This is the outer body of a clip that stores one BT30 tool holder. Datum: holder axis, y toward the mouth, depths from the magazine plate. The flange is 46 mm across; its 60° groove is 8 mm wide at the rim, 38 mm across the root, centred 6.4 mm deep. The holder enters along y, and its two drive slots lie along y too, one at the mouth and one at the rear. Through its groove it loads the body along its axis with 60 N of weight and, briefly, a pull of 295 N.

The body encloses a steel frame, which alone touches the plate and carries that load to it:
- pads: x ±9.5 to ±25, y −71.5 to −51.5, each with a tab at y −69.5 to −59 that runs out to the body's side wall
- hollow tray between them: 21 × 23 mm, centred at y −59.5
- tongues: 3.7 to 9.2 mm deep, ending at y −15
- prongs: x ±22.2 to ±24.4, on to y +1

Leave access from the far face for 12 mm washers at (±18.5, −67.5), and for an anvil behind the 5 mm dowel pins that are pressed into the pads at (±18.5, −58).

Push-in may take 200 N; 25 N sideways mustn't free the holder. Life is 10,000 changes, dry and dusty. Limits: 80 mm wide when open, 15 mm thick. We need 20,000 a year.

The body must seat the flange firmly yet open for it 10,000 times without grease. Acetal springs well and slides dry on steel, and injection moulding it round the frame locks the two together.

The seat has 0.15 mm of radial play, and its ridge copies the groove's flanks. I part the mould at the edge of the heads' crest, so the ridge needs no slides.

The steel stiffens the arms, so they can't be the spring. A slit about 2 mm wide frees a finger outside each one, ending in a 4 mm eye to spread the stress. The flange moves each nose 2.3 mm on a 12 mm lever, a swing of 0.19 rad. Over 14.7 mm of beam with a mean thickness of 3.3 mm that is 2.1% strain: usable, but the fingers will wear out, so life needs testing.

A pocket 8 mm deep in the tray and a core in each head avoid thick acetal that would sink. Recesses 12.8 mm wide, open to the rear, clear the washers.

The part in build123d (millimetres):

```python
"""Body. The origin lies on the holder's axis, at the far face; z rises toward the magazine plate, which lies at PAD_TOP, so a depth from the plate is PAD_TOP - z."""

from functools import cache
from math import cos, radians, sin, sqrt, tan
from build123d import *

FLANGE_R, GROOVE_W, GROOVE_ANGLE = 23, 8, 60  # BT30 flange and V groove, MAS 403
THICK, EDGE_R = 13, 0.4
PARTING, DRAFT = 5, 1
REAR_X, REAR_Y, REAR_R, REAR_STEP, REAR_SLOPE = 22, -74.5, 220, 0.4, 0.8
BASE_X, BASE_Y, SPLAY = 26.5, -71, 6
KNEE_Y, KNEE_R = -5, 60
SLOT_R, SLOT_Y, SLOT_MOUTH, SLOT_MOUTH_R = 6.5, -39.5, (8.5, -21.5), 1.5
POCKET_W, POCKET_L, POCKET_Y, POCKET_DEPTH, POCKET_R, POCKET_EDGE_R = 13.5, 15.5, -59.5, 8, 2, 0.8
SUPPORT_D, SUPPORT_AT, TRAY_PIN_D, TRAY_PIN_Y = 4.2, (22.8, -25.3), 2.2, -63
EJECTOR_D, EJECTOR_DEPTH, EJECTORS = 4.5, 0.1, [(9, -48), (23, -42), (14, -25.5), (25.5, -16)]
GATE_Y, GATE_W, GATE_H, GATE_PROUD = -47, 3, 2.5, 0.4  # the trimmed gate on the right side wall
RECESS_W = 12.8  # room for an M6 screw on its ISO 7089 washer, and for an anvil behind the pin
SEAT_PLAY, CREST_R = 0.15, 20.6
RIDGE = 3.7  # how far it stands out from each head
FLANK_PLAY = 0.15  # on the heads, so that they bear on the flange's rim and don't wedge in its groove
SEAT_R = FLANGE_R + SEAT_PLAY
FLANK_SLOPE = tan(radians(GROOVE_ANGLE / 2))
GROOVE_Z = PARTING + GROOVE_W / 2 - FLANK_PLAY - RIDGE * FLANK_SLOPE
SLIT_R, SLIT_W, SLIT_START, SLIT_END = 30.1, 2, 7, -21
HORN_X, HORN_Y, THROAT = 24.5, 3.9, (22.5, 6.2)  # the seat's tip, and the head's shoulder across the slit
SHOULDER, TIP_X, TIP_Y, HEEL_Y = (32, 9.5), 26, 18.3, 7.5
NOSE_X, NOSE_Y, NOSE_R, RAMP = 20.7, 8, 2, 6
HEAD_CORE = [(22.4, 8.7, 1.2), (30, 6.5, 1.2), (23.4, 18.5, 1.1)]  # from the far face, against sink
CORE_DEPTH, CORE_DRAFT = 10, 3
BOLT_X = 18.5
PIN_Y = -58
PAD_IN, PAD_OUT, PAD_FRONT, PAD_REAR, PAD_R = 9.5, 25, -51.5, -71.5, 2
STEP_X, STEP_Y = 9, -66.5  # the pad widens toward its rear
PAD_TOP = THICK + 0.15
TAB_X, TAB_FRONT, TAB_REAR = 30, -59, -69.5  # the tab ends flush with the side wall, short of TAB_X
PAD_LOW, EAR_X = 3.5, 24.4  # as cast; the screw's seat is milled into both
NOTCHES = [(25.8, TAB_REAR, 0.5), (24.8, -70.3, 0.5), (23.8, -69, 0.4), (21.3, -70.8, 0.3), (22.5, -71.5, 0.5), (21.7, -72.7, 0.7),
           (14.2, -71.7, 0.6), (15, -70.4, 0.4), (13, -68.2, 0.6), (12, -69.4, 0.8), (12.5, PAD_REAR, 0.6)]
FRAME_LOW, FRAME_TOP, FRAME_EDGE_R = 4, 9.5, 0.8
FRAME = [(22.6, -71.3, 1.5), (24.6, -69, 1.5), (24.6, -50, 5), (29.5, -15, 2.5),
         (21.5, -15, 3), (17.5, -20, 15), (11.3, -23.7, 3), (9.2, -47.9, 7)]
TRAY_W, TRAY_L, TRAY_R, TRAY_COVER = 21, 23, 4, 2
TRAY_LOW, TRAY_FLOOR, TRAY_TOP = 1.6, 3.2, 11
KEY_D, KEY_AT = 4, (18.5, -38)  # the melt ties both covers together through the tongue
PRONG_H = 3.6
PRONG = [(22.2, 1, 1), (22.2, -10.8, 21.5), (12, -18.8, 1.5), (12, -27, 1), (27, -27, 1),
         (27, -17, 1), (22, -11, 4.5), (24.4, -5, 17), (24.4, 1, 1)]


def polar(radius, angle):
    return Vector(radius * cos(radians(angle)), radius * sin(radians(angle)))


def both_sides(points):
    return [(side * x, y) for x, y in points for side in (1, -1)]


def pair(shape):
    return [shape, shape.mirror(Plane.YZ)]


def round_corners(sketch, corners):
    for *at, radius in corners:
        if radius:
            fillet(sketch.vertices().sort_by_distance(Vector(*at))[0], radius)


def rounded(corners):
    """A face through corners."""
    with BuildSketch(mode=Mode.PRIVATE) as sketch:
        Polygon([corner[:2] for corner in corners], align=None)
        round_corners(sketch, corners)
    return sketch.face()


def drafted(face, start, end, end_r=0, angle=DRAFT):
    """A prism of face between two heights, which narrows toward end and may be rounded there."""
    way = (0, 0, end - start)
    with BuildPart(mode=Mode.PRIVATE) as part:
        extrude(Pos(Z=start) * face, abs(end - start), dir=way)
        draft(part.faces().filter_by(lambda f: abs(f.normal_at().Z) < 0.5), Plane((0, 0, start), z_dir=way), angle)
        if end_r:
            fillet(part.faces().sort_by(Axis((0, 0, 0), way))[-1].edges(), end_r)
    return part.part


def side_wall(y):
    return BASE_X + (y - BASE_Y) * tan(radians(SPLAY)), y


def plan():
    """The fork's outline on the parting plane."""
    rear = (0, REAR_Y + REAR_R - sqrt(REAR_R ** 2 - REAR_X ** 2))
    knee = side_wall(KNEE_Y)
    nose = Vector(NOSE_X + NOSE_R, NOSE_Y) + polar(NOSE_R + RIDGE, 180 - RAMP)
    lip, heel = [(nose.X + (y - nose.Y) * tan(radians(RAMP)), y) for y in (TIP_Y, HEEL_Y)]
    horn_tip = (sqrt(CREST_R ** 2 - HORN_Y ** 2), HORN_Y)
    with BuildSketch(mode=Mode.PRIVATE) as sketch:
        with BuildLine():
            # Base, side and head
            RadiusArc(rear, (REAR_X, REAR_Y), REAR_R)
            Polyline((REAR_X, REAR_Y), (BASE_X, BASE_Y), knee, SHOULDER, (TIP_X, TIP_Y), lip, heel, THROAT, polar(SLIT_R, SLIT_START))
            # Slit, with a round eye at the finger's root
            slit = CenterArc((0, 0), SLIT_R, SLIT_START, SLIT_END - SLIT_START)
            eye = CenterArc(polar(SLIT_R - SLIT_W, SLIT_END), SLIT_W, SLIT_END, -270)
            horn_back = polar((eye @ 1).length, SLIT_START - 2)
            RadiusArc(eye @ 1, horn_back, -horn_back.length)
            Polyline(horn_back, (HORN_X, HORN_Y), horn_tip)
            # Seat and central slot
            slot = CenterArc((0, SLOT_Y), SLOT_R, -90, 90 - SPLAY)
            wall = IntersectingLine(slot @ 1, slot % 1, CenterArc((0, 0), CREST_R, -90, 90, mode=Mode.PRIVATE))
            RadiusArc(horn_tip, wall @ 1, CREST_R)
            Line(slot @ 0, rear)
        make_face()
        round_corners(sketch, [(REAR_X, REAR_Y, 2), (BASE_X, BASE_Y, 2.5), (knee, KNEE_R), (SHOULDER, 2), (TIP_X, TIP_Y, 1.5),
                               (lip, 2), (heel, 2.5), (THROAT, 8), (slit @ 0, 2.5), (eye @ 1, 1), (horn_back, 1.5),
                               (HORN_X, HORN_Y, 2), (horn_tip, 0.6), (wall @ 1, 0.8)])
        mirror(about=Plane.YZ)
    return sketch.face()


def flange_sections(at, outward, play=0):
    """The room that the holder's flange takes above and below the ridge, as two upright faces."""
    plane = Plane(at, x_dir=outward, z_dir=outward.cross(Vector(0, 0, 1)))
    reach, faces = RIDGE + 0.3, []
    for way, end in ((1, THICK + 1), (-1, -1)):
        foot = GROOVE_Z + way * (GROOVE_W / 2 - play)
        lean = abs(end - foot) * tan(radians(DRAFT))
        faces.append(plane * rounded([(0, foot, 0), (lean, end, 0), (-reach, end, 0), (-reach, foot - way * reach * FLANK_SLOPE, 0)]))
    return faces


@cache
def form():
    """The fork's outer form, which body and insert share."""
    with BuildPart(mode=Mode.PRIVATE) as flange:
        # Along the head's ramp and round its nose
        with BuildLine() as path:
            nose = CenterArc((NOSE_X + NOSE_R, NOSE_Y), NOSE_R, 180 - RAMP, 70)
            ramp = PolarLine(nose @ 0, TIP_Y, 90 - RAMP)
            PolarLine(nose @ 1, 2 * NOSE_R, direction=nose % 1)
        for section in flange_sections(ramp @ 1, polar(1, -RAMP), FLANK_PLAY):
            sweep(section, path.wire())
        split(bisect_by=Plane.ZX.offset(HORN_Y + 0.5))
        # Round the seat, then straight on to the slit, so that the flange passes freely
        revolve(flange_sections((0, -SEAT_R), Vector(0, -1)), Axis.Z, 90)
        extrude(flange_sections((SEAT_R, 0), Vector(1, 0)), HORN_Y + 0.2, dir=(0, 1, 0))
    outline = plan()
    with BuildPart(mode=Mode.PRIVATE) as part:
        # The far half steps in a little at the parting line, and slopes at the rear
        add(drafted(outline, THICK, 0))
        split(bisect_by=Plane.XY.offset(PARTING), keep=Keep.BOTTOM)
        with Locations((0, REAR_Y - sqrt(REAR_R ** 2 - REAR_X ** 2), PARTING / 2)):
            Cone(REAR_R + REAR_SLOPE, REAR_R + REAR_STEP, PARTING, mode=Mode.SUBTRACT)
        add(drafted(outline, PARTING, THICK))
        add(pair(flange.part), mode=Mode.SUBTRACT)
    return part.part


def recesses(depth):
    """The room behind each bolt hole and pin, open to the rear."""
    with BuildSketch(mode=Mode.PRIVATE) as slot:
        SlotCenterPoint((BOLT_X, REAR_Y), (BOLT_X, PIN_Y), RECESS_W)
    return pair(drafted(slot.face(), 0, depth))


@cache
def casting():
    """The insert before it is machined: the frame with its prongs, both pads, and an ear beside each screw's head."""
    frame = FRAME + [(-x, y, radius) for x, y, radius in reversed(FRAME)]
    pad = [(STEP_X, STEP_Y, 1), (PAD_IN, STEP_Y + 1, 1), (PAD_IN, PAD_FRONT, PAD_R), (PAD_OUT, PAD_FRONT, PAD_R), (PAD_OUT, TAB_FRONT, PAD_R),
           (TAB_X, TAB_FRONT, 0), (TAB_X, TAB_REAR, 0), *NOTCHES, (STEP_X, PAD_REAR, 0.8)]
    ear = [(EAR_X, TAB_REAR + 1, 0), (TAB_X, TAB_REAR + 1, 0), (TAB_X, TAB_FRONT - 1, 0), (EAR_X, TAB_FRONT - 1, 0)]
    with BuildPart(mode=Mode.PRIVATE) as block:
        extrude(Pos(Z=PAD_LOW) * rounded(pad), THICK - PAD_LOW, dir=(0, 0, 1))
        extrude(rounded(ear), PAD_LOW, dir=(0, 0, 1))
        add(form(), mode=Mode.INTERSECT)
        extrude(block.faces().sort_by(Axis.Z)[-1], PAD_TOP - THICK)
    with BuildPart(mode=Mode.PRIVATE) as prong:
        extrude(Pos(Z=GROOVE_Z) * rounded(PRONG), PRONG_H / 2, both=True)
        fillet(prong.edges().filter_by(Plane.XY), FRAME_EDGE_R)
    with BuildPart(mode=Mode.PRIVATE) as part:
        with BuildSketch(Plane.XY.offset(FRAME_LOW)):
            add(rounded(frame))
            with Locations(both_sides([KEY_AT])):
                Circle(KEY_D / 2, mode=Mode.SUBTRACT)
        extrude(amount=FRAME_TOP - FRAME_LOW)
        fillet(part.edges().filter_by(Plane.XY), FRAME_EDGE_R)
        # Tray, hollowed round the pocket
        with BuildSketch(Plane((0, POCKET_Y, TRAY_LOW))):
            RectangleRounded(TRAY_W, TRAY_L, TRAY_R)
        extrude(amount=TRAY_TOP - TRAY_LOW)
        levels = part.edges().group_by(Axis.Z)
        fillet(levels[0] + levels[-1], FRAME_EDGE_R)
        with BuildSketch(Plane((0, POCKET_Y, TRAY_FLOOR))):
            RectangleRounded(POCKET_W + 2 * TRAY_COVER, POCKET_L + 2 * TRAY_COVER, POCKET_R + TRAY_COVER)
        extrude(amount=THICK, mode=Mode.SUBTRACT)
        fillet(part.edges(Select.LAST).filter_by(Plane.XY), FRAME_EDGE_R)
        add(pair(block.part) + pair(prong.part))
    return part.part


def gate_section(width, height, out):
    """A section of the melt's channel, which stands on the parting plane, so far out from the right side wall."""
    foot, top = width / 2, width / 2 - height / 10
    return (Plane.YZ.offset(side_wall(GATE_Y)[0] + out) * Pos(GATE_Y, PARTING)
            * rounded([(-foot, 0, 0), (foot, 0, 0), (top, height, width / 3), (-top, height, width / 3)]))


pocket = Pos(Y=POCKET_Y) * RectangleRounded(POCKET_W, POCKET_L, POCKET_R).face()
tray_pin = Pos(Y=TRAY_PIN_Y) * Circle(TRAY_PIN_D / 2).face()
support = Pos(SUPPORT_AT) * Circle(SUPPORT_D / 2).face()
with BuildPart() as part:
    add(form())
    corners = [(x, y, z) for x, y in both_sides([SLOT_MOUTH]) for z in (1, THICK - 1)]
    fillet([part.edges().sort_by_distance(at)[0] for at in corners], SLOT_MOUTH_R)
    fillet(part.faces().sort_by(Axis.Z)[-1].edges(), EDGE_R)
    extrude(gate_section(GATE_W, GATE_H, GATE_PROUD), 3 * GATE_PROUD, dir=(-1, 0, 0))
    # Pocket between the pads
    add(drafted(pocket, THICK, THICK - POCKET_DEPTH), mode=Mode.SUBTRACT)
    fillet(part.edges(Select.LAST).filter_by(Plane.XY), POCKET_EDGE_R)
    # Marks of the ejectors, and holes of the pins that hold the insert in the mould
    with BuildSketch(Plane.XY.offset(THICK)):
        with Locations(both_sides(EJECTORS)):
            Circle(EJECTOR_D / 2)
    extrude(amount=-EJECTOR_DEPTH, mode=Mode.SUBTRACT)
    add(drafted(tray_pin, THICK - POCKET_DEPTH, TRAY_FLOOR), mode=Mode.SUBTRACT)
    add(pair(drafted(support, THICK, FRAME_TOP)), mode=Mode.SUBTRACT)
    add(pair(drafted(support, 0, FRAME_LOW)), mode=Mode.SUBTRACT)
    # Far face: the screws' recesses, and a core in each head
    add(recesses(PARTING), mode=Mode.SUBTRACT)
    add(pair(drafted(rounded(HEAD_CORE), 0, CORE_DEPTH, EDGE_R, CORE_DRAFT)), mode=Mode.SUBTRACT)
    add(casting(), mode=Mode.SUBTRACT)

result = part.part
```
